Users slide a loaded tray into a dispenser from the front, under needles that they must not touch. Design the fixed guide that leads the tray along its right side and stops it at the rear, so that it drops on its two locating pins.

The datum is the rear right corner of the seated tray, on the deck. The tray is 286 x 272 mm, of acrylic, with corners of radius 3, and weighs about 3 kg full. The pins stand 2.5 high and are coned; they catch a tray that is up to 1.3 off. While it slides, the tray may ride on them. Once seated, it must be held by the pins alone.

The deck is 12 mm aluminium and can be tapped wherever you like. Its front edge is 266 forward, and the cabinet's panel 37 behind. The tray's right handle overhangs by 27, with its underside 30 above the deck. Expect spills and wiping. 120 a year.

The tray needs a rail on one side and a stop at the back, so one L-shaped piece does both and keeps them square. Acetal slides on acrylic without scratching it, and takes no harm from spills.

The inner edges stand 0.3 off the seated tray on both sides. That is well inside the 1.3 that the pins can catch, and the guide lets go of the tray once it is down. The 3.4 holes let the guide shift by 0.2 on its M3 screws, which could leave a gap of only 0.1, and the seated tray can move by over 0.2 on its pins. So the guide is pushed away from the tray, to the right and to the rear, while its screws are tightened. The shift of 0.2 is then shared, 0.14 each way, so the gap is 0.44 on each side, or 0.62 across the corner, still inside the 1.3. A height of 8 still guides it by 5.5 when it rides on the pins, and stays far below the handle.

The long leg reaches the deck's front edge, so the tray is led from the start. The stop is 60 long. Both legs are 7 wide, enough for a 3.4 hole with 1.8 on each side. Three M3 screws hold it: two along the rail and one in the stop. It is laser-cut from 8 mm sheet, and the holes are drilled in a jig.

The model, in FreeCAD:

```python
"""Tray guide. The tray is slid along it to the back stop, and drops on its pins there.
The origin is the guide's inner corner, on the deck, 0.3 to the right of the seated tray's corner and 0.3 behind it."""

import math
import FreeCAD as App
import Part
from FreeCAD import Vector

APRON = 303
TRAY_AT = (154.5, -173)
TRAY = (286, 272)
GUIDE_W, GUIDE_H, GUIDE_GAP = 7, 8, 0.3
BACK_STOP = 60
CLEAR = {2: 2.4, 2.5: 2.9, 3: 3.4, 4: 4.5, 5: 5.5, 6: 6.6}

GUIDE_AT = (TRAY_AT[0] + TRAY[0] / 2 + GUIDE_GAP, TRAY_AT[1] + TRAY[1] / 2 + GUIDE_GAP)
GUIDE_SCREWS = [(GUIDE_W / 2, -217), (GUIDE_W / 2, -57), (15 - BACK_STOP, GUIDE_W / 2)]


def outline(points):
    """A closed outline of square corners; a third number rounds that corner."""
    corners = [Vector(x, y, 0) for x, y, r in points]
    arcs = []
    for i, (x, y, r) in enumerate(points):
        p = corners[i]
        u = (corners[i - 1] - p).normalize()
        v = (corners[(i + 1) % len(corners)] - p).normalize()
        middle = p + (u + v) * (r * (1 - math.sqrt(0.5)))
        arcs.append((p + u * r, middle, p + v * r))
    edges = []
    for i, (start, middle, end) in enumerate(arcs):
        edges.append(Part.LineSegment(arcs[i - 1][2], start).toShape())
        edges.append(Part.Arc(start, middle, end).toShape())
    return Part.Face(Part.Wire(edges))


front = -APRON - GUIDE_AT[1]
part = outline([(0, front, 3), (GUIDE_W, front, 1), (GUIDE_W, GUIDE_W, 2), (-BACK_STOP, GUIDE_W, 1), (-BACK_STOP, 0, 1), (0, 0, 1)]).extrude(Vector(0, 0, GUIDE_H))
for x, y in GUIDE_SCREWS:
    part = part.cut(Part.makeCylinder(CLEAR[3] / 2, GUIDE_H, Vector(x, y, 0)))

result = part
Part.show(result)
```
